This part carries the pivot of a pull handle on a car's inner door panel, in a dry cabin. Measured from its one M6 screw, at the panel's face: a slot's 1.8 mm rim is 99 mm away and 3.5 mm higher; the pivot pin crosses at 48.5 mm, 26.5 mm up, carrying 40.8 mm of lever hub and coil, with a knurled 8.08 mm end and a shouldered 6.3 mm end that is rolled over; the lever's arm swings through to behind the panel, and at rest its flat, falling 30° towards the screw, presses up at 22.8 mm, 4.9 mm high; at full pull a stop face close to one side pushes 610 N towards the slot at 60.5 mm, 4.5 mm high, where a spring leg also bears at the other side. The hand pulls 200 N, 70 mm beyond the pivot and 12.5 mm off the middle, on the side of the stop face and of the pin's knurled end; 20,000 are needed a year, and mirrored ones later.

Hook, pivot walls and two stops can all come from one sheet, so this is a stamping in 2 mm S355 strip, zinc plated. A tongue steps down to leave 2.0 mm for the 1.8 mm rim, and the foot steps down 3.5 mm to the screw, with a 6.6 mm hole.

Two walls rise from the floor. Each has a seat pressed 1 mm inward, which sets the 40.8 mm and partly sinks the pin's ends. The pivot holes, 8 and 6.4 mm, are pierced after bending so that they line up. Everything else is symmetric, so the mirrored part needs only those two punches exchanged.

The floor is mostly window, for the arm. Its edge on the slot's side is the end stop; it runs on through both bends because the stop face and the spring leg lie close to the walls. At the other end a lip drawn up at 30° meets the arm's flat. Both walls run on along the pad and round its end as a rim 6 mm high, because a flat pad would yield locally well below 200 N. At that pull the slot's rim holds the tongue with 200 × 118.5 / 99 = 240 N, 12 mm from the middle of the pad's 7.2 mm end strip. The hand pulls off the middle, so about 70% of this twists one half of the strip: 2,000 N mm. In a flat strip that is 255 MPa, where S355 yields at 205 MPa in shear; yield would start at about 160 N, and sooner in the corners. With the rim the strip measures 12.1 mm round its bend, and the stress falls to 2,000 / (0.3 × 12.1 × 2²), or about 140 MPa, and 1.2 times that, about 165 MPa, on the inside of the bend. At the corners the same 2,000 N mm bends the pad's sides. The rim makes them 8 mm deep, with a section modulus of about 27 mm³, so they see about 75 MPa, where S355 yields at 355. The rim's corners are drawn to an 8 mm radius, so that it runs round unbroken.

CAD program (FreeCAD, mm):

```python
"""Bracket. Origin: on the floor's upper face, under the middle of the pivot.

That is 48.5 mm from the screw's axis and 5.5 mm above the panel's face there. X runs towards the screw, Z away from
the panel. The far wall, at positive Y, takes the pin's knurled end.
"""

from math import cos, radians, sin, tan
import FreeCAD as App
import Part
from FreeCAD import Vector

SHEET, BEND_R = 2, 1.6
PIVOT_Z = 21
PAD_X, PAD_R, RIM_Z = -66.2, 8, 6  # the walls run on round the pad as a rim, which stiffens it against the tongue's pull
PAD_HOLE_D, PAD_HOLE_X, PAD_HOLE_Y = 4.5, -34.8, 11.7
TONGUE_X, TONGUE_Y, TONGUE_DROP, TONGUE_ANGLE = -55.5, 12, 4, 45  # hooks behind a 1.8 rim of the door panel
OPENING_X, OPENING_Y, OPENING_R = -59, 14.7, 1.3
WALL_Y, WALL_X0, WALL_X1 = 23.4, -29.3, 30.8
FLOOR_Y = WALL_Y - SHEET - BEND_R  # where the walls' bends begin
WALL_HOLE_D, WALL_HOLES = 4.5, [(-10, 7.5), (24.8, 7.3)]
SLOT_X, SLOT_Z0, SLOT_Z1, PRONG_X = 12.8, 11.4, 15.5, 19.6
SEAT_D, SEAT_DEPTH = 14, 1  # each seat runs out through its wall's peak
BORE_D, TAIL_HOLE_D = 8, 6.4
BAY_X0, BAY_X1, BAY_Z, BAY_R = -12, 13, 2.3, 0.6  # the window runs through both bends here, with tight corners
WINDOW_Y, WINDOW_X1 = 15, 25.3
LIP_X0, LIP_X1, LIP_Y, LIP_ANGLE = 24.2, 28.7, 11.2, 30  # drawn up at the window's end: the rest stop
LIP_ROOT = LIP_X1 + 1  # where the floor is flat again
RAMP_X, RAMP_Y, RAMP_ANGLE, FOOT_DROP = 33, 18.8, 27, 3.5
FOOT_X, FOOT_Y = 58.4, 24.3
FIXING_D, FIXING_X = 6.6, 48.5  # ISO 273 medium clearance for M6
TONGUE = [(-49.4, TONGUE_Y, 3), (-45, 6, 1)]
OPENING = [(OPENING_X, TONGUE_Y, OPENING_R), (OPENING_X, OPENING_Y, OPENING_R), (-45, OPENING_Y, 5),
           (-42.8, 9.6, 0.9), (-40.8, 9.6, 0.9)]
WINDOW = [(-25.2, 11, 2.5), (BAY_X0, WINDOW_Y, 1)]
WINDOW_END = [(BAY_X1, WINDOW_Y, 1), (28, WINDOW_Y, 1.2), (WINDOW_X1, 12, 2)]
WALL_END = [(WALL_X1, SLOT_Z0, 8), (SLOT_X, SLOT_Z0, 1), (SLOT_X, SLOT_Z1, 1), (PRONG_X, 16, 1.5), (PRONG_X, 21.5, 1.5)]
WALL_PEAK = [(8.5, 24.8, 4), (-1, 29.3, 7)]
WALL_NOSE = [(-24.8, RIM_Z, 8), (WALL_X0, RIM_Z, 0), (WALL_X0, BEND_R, 0)]  # passes into the pad's rim
FOOT = [(39.8, RAMP_Y, 1.5), (43, FOOT_Y, 1.5), (53.5, FOOT_Y, 1.5), (FOOT_X, 19, 1.5)]

ORIGIN, Y_AXIS, Z_AXIS = Vector(0, 0, 0), Vector(0, 1, 0), Vector(0, 0, 1)


def outline(corners, z=0):
    """A level face through the corners, each rounded by its radius."""
    points = [Vector(u, v, z) for u, v, _ in corners]
    spans = []
    for i, corner in enumerate(points):
        radius = corners[i][2]
        if radius:
            before = (points[i - 1] - corner).normalize()
            after = (points[(i + 1) % len(points)] - corner).normalize()
            half = before.getAngle(after) / 2
            middle = (before + after).normalize() * (radius / sin(half) - radius)
            length = radius / tan(half)
            spans.append((corner + before * length, corner + middle, corner + after * length))
        else:
            spans.append((corner,))
    edges = []
    for i, span in enumerate(spans):
        edges.append(Part.LineSegment(spans[i - 1][-1], span[0]).toShape())
        if len(span) == 3:
            edges.append(Part.Arc(*span).toShape())
    return Part.Face(Part.Wire(edges))


def upright(face, y):
    """The face stood up at y, with its second axis along Z."""
    face.Placement = App.Placement(Vector(0, y, 0), App.Rotation(Vector(1, 0, 0), 90))
    return face


def both_sides(corners):
    """The corners, and their mirror image about the first axis on the way back."""
    return corners + [(u, -v, r) for u, v, r in reversed(corners)]


def joggle(x0, x, drop, angle, x1):
    """Side view of sheet from x0 to x1, which steps down at x."""
    run, back, outer = drop / tan(radians(angle)), SHEET * tan(radians(angle / 2)), BEND_R + SHEET
    return outline([(x0, 0, 0), (x, 0, outer), (x + run, -drop, BEND_R), (x1, -drop, 0), (x1, -drop - SHEET, 0),
                    (x + run - back, -drop - SHEET, outer), (x - back, -SHEET, BEND_R), (x0, -SHEET, 0)])


def under_lip(x):
    """The height of the lip's underside at x."""
    return (LIP_X1 - x) * tan(radians(LIP_ANGLE)) - SHEET / cos(radians(LIP_ANGLE))


def seated_sheet():
    """The far wall with its seat pressed in, before it is trimmed."""
    sheet = Part.makeBox(2 * WALL_X1, SHEET, 2 * PIVOT_Z, Vector(-WALL_X1, WALL_Y - SHEET, BEND_R))
    seat_r = SEAT_D / 2
    half = Part.Face(Part.makePolygon([
        Vector(0, WALL_Y, PIVOT_Z),
        Vector(seat_r + SEAT_DEPTH, WALL_Y, PIVOT_Z),
        Vector(seat_r, WALL_Y - SEAT_DEPTH, PIVOT_Z),
        Vector(0, WALL_Y - SEAT_DEPTH, PIVOT_Z),
        Vector(0, WALL_Y, PIVOT_Z),
    ]))
    runout = half.extrude(Vector(0, 0, PIVOT_Z))
    seat = half.revolve(Vector(0, 0, PIVOT_Z), Y_AXIS, 180)
    seat = seat.multiFuse([runout, runout.mirror(ORIGIN, Vector(1, 0, 0))]).removeSplitter()
    return sheet.fuse(seat.translated(Vector(0, -SHEET, 0))).cut(seat)


def bracket_wall():
    """The far wall with its seat and its bend."""
    bay = [(BAY_X0, BEND_R, 0), (BAY_X0, BAY_Z, BAY_R), (BAY_X1, BAY_Z, BAY_R), (BAY_X1, BEND_R, 0)]
    profile = upright(outline([*bay, (WALL_X1, BEND_R, 0), *WALL_END, *WALL_PEAK, *WALL_NOSE]), WALL_Y)
    wall = seated_sheet().common(profile.extrude(Vector(0, -SHEET - SEAT_DEPTH, 0)))
    for x, z in WALL_HOLES:
        wall = wall.cut(Part.makeCylinder(WALL_HOLE_D / 2, SHEET + SEAT_DEPTH, Vector(x, WALL_Y, z), -Y_AXIS))
    for x0, x1 in (WALL_X0, BAY_X0), (BAY_X1, WALL_X1):
        strip = Part.makePlane(x1 - x0, SHEET, Vector(x0, WALL_Y - SHEET, BEND_R))
        wall = wall.fuse(strip.revolve(Vector(0, FLOOR_Y, BEND_R), Vector(-1, 0, 0), 90))
    return wall.removeSplitter()


def pad_block(inset):
    """A block that fills the pad's outer form up to the rim's edge, or lies so far inside that form."""
    plan = outline(both_sides([(PAD_X + inset, WALL_Y - inset, PAD_R - inset), (WALL_X0, WALL_Y - inset, 0)]),
                   inset - SHEET)
    block = plan.extrude(Vector(0, 0, RIM_Z + SHEET - inset))
    edges = [edge for edge in block.Edges
             if edge.BoundBox.ZMax < 0.1 and edge.BoundBox.XMin < WALL_X0 - 0.1]
    return block.makeFillet(BEND_R + SHEET - inset, edges)


def ridge(section):
    """The section drawn across the floor, with round ends."""
    section = upright(section, LIP_Y)
    end = section.revolve(Vector(LIP_X0, LIP_Y, 0), Z_AXIS, 180)
    straight = section.extrude(Vector(0, -2 * LIP_Y, 0))
    return straight.multiFuse([end, end.mirror(ORIGIN, Y_AXIS)]).removeSplitter()


wall = bracket_wall()
pad = pad_block(0).cut(pad_block(SHEET))

tongue_plan = outline(both_sides([(OPENING_X, TONGUE_Y, 0), *TONGUE]))
tongue = (
    upright(joggle(OPENING_X, TONGUE_X, TONGUE_DROP, TONGUE_ANGLE, 0), TONGUE_Y)
    .extrude(Vector(0, -2 * TONGUE_Y, 0))
    .common(tongue_plan.extrude(Vector(0, 0, -TONGUE_DROP - SHEET)))
)

# a ridge with round ends; the window takes its back half
rise, back = (LIP_X1 - LIP_X0) * tan(radians(LIP_ANGLE)), SHEET * tan(radians(LIP_ANGLE / 2))
lip = ridge(outline([(LIP_X0, rise, 0), (LIP_X1, 0, BEND_R), (LIP_ROOT, 0, 0), (LIP_ROOT, -SHEET, 0),
                     (LIP_X1 - back, -SHEET, BEND_R + SHEET), (LIP_X0, under_lip(LIP_X0), 0)]))
lip_gap = ridge(outline([(LIP_X0, 0, 0), (LIP_ROOT, 0, 0), (LIP_ROOT, -SHEET, 0), (LIP_X0, -SHEET, 0)]))

# Pad, floor, ramp and foot
bracket = (
    upright(joggle(PAD_X, RAMP_X, FOOT_DROP, RAMP_ANGLE, FOOT_X), FOOT_Y)
    .extrude(Vector(0, -2 * FOOT_Y, 0))
    .cut(lip_gap)
    .fuse(lip)
    .removeSplitter()
)
height = 2 * (FOOT_DROP + SHEET)
underside, up = -height / 2, Vector(0, 0, height)
blank = outline(both_sides([(WALL_X0, FLOOR_Y, 0), (WALL_X1, FLOOR_Y, 0), (WALL_X1, RAMP_Y, 0.9), *FOOT]), underside)
window = outline(both_sides([*WINDOW, (BAY_X0, WALL_Y, 0), (BAY_X1, WALL_Y, 0), *WINDOW_END]), underside)
opening = outline(both_sides([(OPENING_X + OPENING_R + 0.1, TONGUE_Y, 0), *OPENING]), underside)
bracket = bracket.common(blank.extrude(up)).fuse(pad).cut(window.extrude(up)).cut(opening.extrude(up))
for d, x, y in [
    (PAD_HOLE_D, PAD_HOLE_X, PAD_HOLE_Y),
    (PAD_HOLE_D, PAD_HOLE_X, -PAD_HOLE_Y),
    (FIXING_D, FIXING_X, 0),
]:
    bracket = bracket.cut(Part.makeCylinder(d / 2, height, Vector(x, y, underside)))
bracket = bracket.fuse(tongue).fuse(wall).fuse(wall.mirror(ORIGIN, Y_AXIS))

# Pivot holes: the pin's knurled end in the far wall, its rolled-over end in the near one
for d, direction in (BORE_D, Y_AXIS), (TAIL_HOLE_D, -Y_AXIS):
    bracket = bracket.cut(Part.makeCylinder(d / 2, WALL_Y, Vector(0, 0, PIVOT_Z), direction))

result = bracket.removeSplitter()
Part.show(result)
```
